In a robot's wrist, a short shaft on the pitch axis takes drive from a belt pulley to a mitre gear. Measured outward from the roll axis, the gear lies from 6.5 to 20 mm, with a 1 mm shim behind it. Two 6 × 13 × 5 mm ball bearings start at 21 and 36 mm. A lip seal for a 6 mm shaft runs from 42 to 44 mm, the pulley from 46.5 to 54.5 mm, and a cover lies at 56 mm. Gear and pulley have 6 mm bores and two M3 set screws each, at right angles, at 16.5 and 50.5 mm. The motor's brake can send 0.3 N m through the shaft, a belt pull of 31 N; top speed is about 6,000 rpm. The gear end runs in grease. Make 800 a year.

Everything on this shaft has a 6 mm bore, so it is a 6 mm shaft with one thicker land, turned in C45 from both ends in a collet. It runs from 9 to 54.5 mm, flush with the pulley and 1.5 mm short of the cover.

The 8 mm land between 26 and 36 mm keeps the bearings apart and gives each a shoulder. Their journals are 6.008 mm for a light press. The ends are 5.99 mm, so bearings, gear and pulley slide on.

The seal's lip rubs at up to π × 6 mm × 100 turns a second, or 1.9 m/s. Turning alone would miss what it needs: it leaves a soft track with a fine spiral, which wears the lip and can pump grease out to the belt. So the stretch from 41 to 46 mm is induction-hardened to at least 45 HRC, then plunge-ground to 5.99 mm at Ra 0.2 to 0.8 µm; the bearing journals are finished after the hardening.

At each end two flats, 0.5 mm deep and 6 mm long, lie under the set screws. They take the torque without a keyway in so thin a shaft, and burrs from the screws stay below the diameter.

The pulley overhangs its bearing by 12 mm. The belt's driving pull bends the shaft with 31 × 12 = 372 N mm, or 18 MPa at 6 mm; belt pretension comes on top.

The model, in FreeCAD:

```python
"""Cross shaft."""

import FreeCAD as App
import Part
from FreeCAD import Vector

PRESS = 0.008
SHAFT_FLAT = 0.5  # the depth of the two flats at each end, toward +X and +Y, each under a set screw
BELT_WIDTH = 6
PULLEY_RIM = 1  # flange and side play, each side of the belt
CROSS_BEARING = (6, 13, 5)
FOREARM_SEAT = 44
WRIST_HALF = 29
WRIST_SHAFT = 6
WRIST_SHOULDER = 8
MITRE_SCREW = 16.5
CARTRIDGE_DEEP = 8
CARTRIDGE_HIGH = 13
WRIST_PULLEY = FOREARM_SEAT + 2.5


def steps(start, *lands):
    """A profile of lands (diameter, where it ends), with a lead-in on each edge that stands out."""
    points = []
    near = [lands[0][0] - 4, *(d for d, _ in lands), lands[-1][0] - 4]
    for (d, end), before, after in zip(lands, near, near[2:]):
        first, second = (min(0.6, max(0, d - other)) for other in (before, after))
        points += [(d - first, start), (d, start + 0.3 * bool(first)), (d, end - 0.3 * bool(second)), (d - second, end)]
        start = end
    return list(dict.fromkeys((round(d, 3), round(z, 3)) for d, z in points))


def flats(shaft, *stretches):
    floor = shaft / 2 - SHAFT_FLAT
    deep = SHAFT_FLAT + 1
    cuts = []
    for low, high in stretches:
        cuts.append(Part.makeBox(deep, 16, high - low, Vector(floor, -8, low)))
        cuts.append(Part.makeBox(16, deep, high - low, Vector(-8, floor, low)))
    return cuts


def turn(outside):
    """A round body about the z axis."""
    profile = [(0, outside[0][1]), *outside, (0, outside[-1][1])]
    points = [Vector(d / 2, 0, z) for d, z in profile]
    half = Part.Face(Part.makePolygon(points + points[:1]))
    return half.revolve(Vector(0, 0, 0), Vector(0, 0, 1), 360)


CROSS_INNER, CROSS_OUTER = WRIST_HALF - CARTRIDGE_DEEP, WRIST_HALF + CARTRIDGE_HIGH - 1 - CROSS_BEARING[2]  # the cross shaft's two bearings
CROSS_END = WRIST_PULLEY + BELT_WIDTH + 2 * PULLEY_RIM

# The seal's track, z = 41 to 46, is induction-hardened to at least 45 HRC, then plunge-ground at Ra 0.2 to 0.8 µm; the journals are finished after the hardening
piece = turn(steps(9, (WRIST_SHAFT - 0.01, CROSS_INNER), (WRIST_SHAFT + PRESS, CROSS_INNER + CROSS_BEARING[2]), (WRIST_SHOULDER, CROSS_OUTER),
                   (WRIST_SHAFT + PRESS, CROSS_OUTER + CROSS_BEARING[2]), (WRIST_SHAFT - 0.01, CROSS_END)))

for cut in flats(WRIST_SHAFT, (MITRE_SCREW - 3, MITRE_SCREW + 3), (WRIST_PULLEY + 1, CROSS_END - 1)):
    piece = piece.cut(cut)

result = piece
Part.show(result)
```
